We need the left flank cover of a cleaning robot, to a given styled surface, from 279 mm above the floor to a top edge that rises toward the rear by 10°, from about 929 to 1,020 mm. Six M4 screws go straight in from the side to a welded steel frame. The front three are at heights of 331, 619 and 907 mm; the rear three are about 480 to 500 mm further back, at 410, 700 and 890 mm. Each clamps a steel sleeve 7 mm thick and 5.6 long, with a flange of 12.5 mm in front and 19 at the rear. The front and rear covers' lugs, 2.8 mm thick, take the inner half of each sleeve. A tinted window for a side camera, 206 by 34 mm with round ends and slanted by 33°, is bonded in from behind. Annual quantity: 3,000, for rooms at 5 to 40 °C.

This is a painted ABS moulding with a 3.5 mm wall. The screws, the window and a slanted slit, 14 mm wide, all face sideways, so the tool opens that way too and forms them without slides.

Each screw sits at the bottom of a drafted well whose floor is 2.8 mm thick, the outer half of the sleeve. The screw clamps steel on steel, and the plastic is held but not squeezed.

One eye has to fix the panel and the rest have to give. The middle front eye is 7.4 mm all round. The top front one is 7.4 mm fore and aft but 10.5 upward, so it only stops the panel turning. The lowest is 10.5 mm, and the rear three are 15. Those three leave 4 mm each way for weld error and for heat, which moves the far end by under 1 mm. The wells are 16 and 27 mm wide, so the sleeves' flanges have the same play. Their lips are rounded by 1.5 mm.

The model, in CadQuery:

```python
"""Left panel."""

import math
import cadquery as cq

Z = cq.Vector(0, 0, 1)
SIDES = (1, -1)  # left, right
WALL = 3.5
SEAM = 1.6
LUG = 2.8
SLOPE = 10  # degrees by which the panel's top edge rises toward the rear
BELT_Z, TOP_Z = 983, 1009  # top of the panel, and of the collar (the body's top cover) above it, over y = 0
BODY_Z, BAND_Z = 279, 312  # lower edge of the body, and top of its chamfer
FRONT_BOW, REAR_BOW = 950, 2000
BODY = [(BODY_Z - 9, 0, -394, 276, 237, 0, 4000, 127, 112),
        (BAND_Z, 0, -402, 284, 245, 0, 4000, 135, 120),
        (600, 4.5, -391, 281, 280, 30, 1950, 135, 120),
        (880, 9, -382, 278, 304, 55, 1350, 135, 120),
        (935, 9.6, -380, 276, 298, 55, 1320, 135, 120),
        (BELT_Z, SLOPE, -378, 269, 274, 50, 1350, 135, 120),
        (TOP_Z + 8, SLOPE, -371, 254, 254, 42, 1550, 135, 120)]
FRONT_SEAM = [(-315, 240), (-303, 1000)]  # y, z
REAR_SEAM = [(190, 240), (232, 720), (236, 900), (200, 1090)]
SCOOP_X, SCOOP_LEAN, SCOOP_BLEND = 295, 2.9, 55  # floor of the side scoop over z = 0
SCOOP = [(-400, 852, 5), (-42, 882, 14), (112, 782, 22), (72, 560, 900), (-28, 230, 5), (-400, 230, 5)]
SIDE_WINDOW, SIDE_WINDOW_TILT, SIDE_WINDOW_SIZE = (44, 843), -33, (206, 34)
SLIT = [(146, 645), (96, 426)]
MOUTH_R = 1.5
FACET, FACET_DEPTH = [(-60, 860), (-60, 906), (116, 938, 45), (165, 884, 45), (148, 786), (60, 786)], 0.6  # y, z: the sunk field round the side window
SHOULDER_PAD, PAD_OUT = [(182, 946, 8), (212, 946, 8), (206, 1010, 8), (176, 1005, 8)], 6
FRAME_X = 225  # outer face of the side frames
FRONT_WELLS = [(-292, 331, 244), (-290, 619, 219), (-286, 907, 196)]  # y, z, x of the frame under the screw
REAR_WELLS = [(186, 410, FRAME_X), (211, 700, FRAME_X), (214, 890, FRAME_X)]
FRONT_SLEEVE = (4.3, 7, 2 * LUG, 12.5)
REAR_SLEEVE = (4.3, 7, 2 * LUG, 19)
SNUG_EYE = 7.4
FRONT_EYE = 10.5
REAR_EYE = 15
WELL_DS = [sleeve[3] + eye - sleeve[1] for sleeve, eye in ((FRONT_SLEEVE, FRONT_EYE), (REAR_SLEEVE, REAR_EYE))]


def at_x(x):
    """Sketch plane with u = y and v = z."""
    return cq.Plane((x, 0, 0), (0, 1, 0), (1, 0, 0))


def at_z(z, tilt=0.0):
    return cq.Plane((0, 0, z), (1, 0, 0), (0, -math.sin(math.radians(tilt)), math.cos(math.radians(tilt))))


PANEL_EYES = [(FRONT_EYE, FRONT_EYE), (SNUG_EYE, SNUG_EYE), (SNUG_EYE, FRONT_EYE), *[(REAR_EYE, REAR_EYE)] * len(REAR_WELLS)]


def rounded(corners, plane, grow=0.0):
    """A polygon of (u, v) or (u, v, radius) corners on a plane, grown all round."""
    spots = [cq.Vector(c[0], c[1], 0) for c in corners]
    hand = math.copysign(1, sum(a.cross(b).z for a, b in zip(spots, spots[1:] + spots[:1])))
    turns = []
    for k, corner in enumerate(corners):
        a = (spots[k] - spots[k - 1]).normalized()
        b = (spots[(k + 1) % len(spots)] - spots[k]).normalized()
        tip = spots[k] + cq.Vector(a.y + b.y, -a.x - b.x, 0) * (hand * grow / (1 + a.dot(b)))
        radius = max(corner[2] + grow * hand * math.copysign(1, a.cross(b).z), 0.5) if corner[2:] and corner[2] else 0
        if radius:
            half = math.acos(max(-1, min(1, a.dot(b)))) / 2
            lead = radius * math.tan(half)
            turns.append((tip - a * lead, tip + (b - a).normalized() * (radius * (1 / math.cos(half) - 1)), tip + b * lead))
        else:
            turns.append((tip,))
    edges = []
    for turn, after in zip(turns, turns[1:] + turns[:1]):
        if len(turn) > 1:
            edges.append(cq.Edge.makeThreePointArc(*turn))
        if (turn[-1] - after[0]).Length > 1e-5:
            edges.append(cq.Edge.makeLine(turn[-1], after[0]))
    return cq.Wire.assembleEdges(edges).moved(cq.Location(plane))


def prism(corners, x, length):
    """A rounded polygon of (y, z) corners, extruded along x."""
    return cq.Workplane(obj=cq.Solid.extrudeLinear(rounded(corners, at_x(x)), [], cq.Vector(length, 0, 0)))


def lofted(wires, ruled=False):
    return cq.Workplane(obj=cq.Solid.makeLoft(wires, ruled))


def stacked(wires, creases):
    """One solid of several lofts, which meet at the wires named."""
    faces = [cq.Face.makeFromWires(wires[0]), cq.Face.makeFromWires(wires[-1])]
    for a, b in zip(creases, creases[1:]):
        faces += lofted(wires[a:b + 1], b - a == 1).faces("not %PLANE").vals()
    return cq.Workplane(obj=cq.Solid.makeSolid(cq.Shell.makeShell(faces)))


def plan(row, inset=0.0):
    """Four bowed sides with round corners."""
    z, tilt, front, half, rear, widest, bow, nose, tail = row
    sides = [(cq.Vector(0, front + FRONT_BOW, 0), FRONT_BOW), (cq.Vector(half - bow, widest, 0), bow),
             (cq.Vector(0, rear - REAR_BOW, 0), REAR_BOW), (cq.Vector(bow - half, widest, 0), bow)]
    corners = []
    for (a, ra), (b, rb), r in zip(sides, sides[1:] + sides[:1], (nose, tail, tail, nose)):
        span, way = (b - a).Length, (b - a).normalized()
        along = ((ra - r) ** 2 - (rb - r) ** 2 + span ** 2) / (2 * span)
        across = math.sqrt((ra - r) ** 2 - along ** 2)
        centre = min((a + way * along + Z.cross(way) * (s * across) for s in SIDES), key=lambda p: p.Length)
        u, v = (centre - a).normalized(), (centre - b).normalized()
        corners.append([centre + w * (r - inset) for w in (u, (u + v).normalized(), v)])
    edges = []
    for k, (centre, radius) in enumerate(sides):
        start, end = corners[k - 1][2], corners[k][0]
        middle = centre + ((start + end) * 0.5 - centre).normalized() * (radius - inset)
        edges += [cq.Edge.makeThreePointArc(start, middle, end), cq.Edge.makeThreePointArc(*corners[k])]
    return cq.Wire.assembleEdges(edges).moved(cq.Location(at_z(z, tilt)))


def above(z, tilt=SLOPE):
    return cq.Workplane(at_z(z, tilt)).rect(1200, 1400).extrude(400)


def hull(inset=0.0):
    """The upper body: chamfer, flank, shoulder and collar."""
    return stacked([plan(row, inset) for row in BODY], (0, 1, 3, 5, 6))


def scoop(inset):
    """The hollow in the flank: a leaning floor that sweeps up into the shoulder."""
    lean, radius = math.radians(SCOOP_LEAN), SCOOP_BLEND + inset
    normal = cq.Vector(math.cos(lean), 0, math.sin(lean))
    centre = SCOOP_BLEND * math.cos(math.radians(25)), SCOOP_BLEND * math.sin(math.radians(25))
    first = math.acos((centre[0] + inset) / radius)
    wires = []
    for k in range(4):
        t = first + (math.radians(80) - first) * k / 3
        origin = cq.Vector(SCOOP_X, 0, 0) + normal * (centre[0] - radius * math.cos(t))
        wires.append(rounded(SCOOP, cq.Plane(origin, (0, 1, 0), normal), radius * math.sin(t) - centre[1]))
    return lofted(wires)


def flank_skin(inset=0.0):
    side = cq.Workplane(origin=(150 - inset, -500, 200)).box(250 + inset, 900, 1000, centered=False)
    return hull(inset).intersect(side).cut(scoop(inset))


def shoulder_pad(inset=0.0):
    """The raised pad at the rear of the shoulder."""
    pad = lofted([rounded(SHOULDER_PAD, at_x(x), grow - inset) for x, grow in ((235, 2), (295, -2))], True)
    return pad.intersect(hull(inset - PAD_OUT))


def ahead_of_seam(gap):
    return prism([(-500, FRONT_SEAM[0][1]), *((y + gap, z) for y, z in FRONT_SEAM), (-500, FRONT_SEAM[1][1])], -400, 800)


def behind_seam(gap):
    bends = [(y + gap, z, 400 * (0 < k < len(REAR_SEAM) - 1)) for k, (y, z) in enumerate(REAR_SEAM)]
    return prism([(500, REAR_SEAM[0][1]), *bends, (500, REAR_SEAM[-1][1])], -400, 800)


def side_window_cut(grow):
    length, width = SIDE_WINDOW_SIZE
    return (cq.Workplane(at_x(200)).center(*SIDE_WINDOW)
            .slot2D(length + 2 * grow, width + 2 * grow, SIDE_WINDOW_TILT).extrude(120))


def slit_cut():
    (y0, z0), (y1, z1) = SLIT
    return (cq.Workplane(at_x(200)).center((y0 + y1) / 2, (z0 + z1) / 2)
            .slot2D(math.hypot(y1 - y0, z1 - z0) + 14, 14, math.degrees(math.atan2(z0 - z1, y0 - y1))).extrude(120))


def wells(grow, floor):
    """Round wells that widen by one degree on their way out."""
    cones = []
    for d, row in zip(WELL_DS, (FRONT_WELLS, REAR_WELLS)):
        for y, z, x in row:
            r = d / 2 + grow
            cones.append(cq.Solid.makeCone(r, r + 70 * math.tan(math.radians(1)), 70,
                                           cq.Vector(x + floor, y, z), cq.Vector(1, 0, 0)))
    return cq.Workplane(obj=cq.Compound.makeCompound(cones))


def mouths(panel, cutter, under_skin):
    """The edges that a cutter has left on the outer face."""
    tool, core = cutter.val(), under_skin.val()

    def is_mouth(edge):
        middle = edge.positionAt(0.5)
        return not core.isInside(middle) and cq.Vertex.makeVertex(*middle.toTuple()).distance(tool) < 0.01

    return panel.edges().filter(is_mouth)


def make_left_panel():
    under_skin = hull(WALL / 3)
    panel = flank_skin().union(shoulder_pad())
    panel = panel.cut(flank_skin(WALL).union(shoulder_pad(WALL)))
    panel = panel.cut(prism(FACET, 240, 60).cut(hull(FACET_DEPTH)))
    for beyond in (ahead_of_seam(SEAM / 2), behind_seam(-SEAM / 2), above(BELT_Z - 0.5), side_window_cut(0.2)):
        panel = panel.cut(beyond)
    panel = panel.cut(cq.Workplane(at_z(BODY_Z)).rect(1200, 1400).extrude(-100))

    slit = slit_cut()
    panel = panel.cut(slit)
    panel = mouths(panel, slit, under_skin).fillet(MOUTH_R)

    panel = panel.union(wells(2.5, LUG).intersect(under_skin))
    hollows = wells(0, 2 * LUG)
    panel = panel.cut(hollows)
    panel = mouths(panel, hollows, under_skin).fillet(MOUTH_R)

    for (y, z, x), (width, height) in zip(FRONT_WELLS + REAR_WELLS, PANEL_EYES):
        eye = cq.Workplane(at_x(x)).center(y, z)
        eye = eye.slot2D(height, width, 90) if height > width else eye.circle(width / 2)
        panel = panel.cut(eye.extrude(3 * LUG))
    return panel


result = make_left_panel()
```
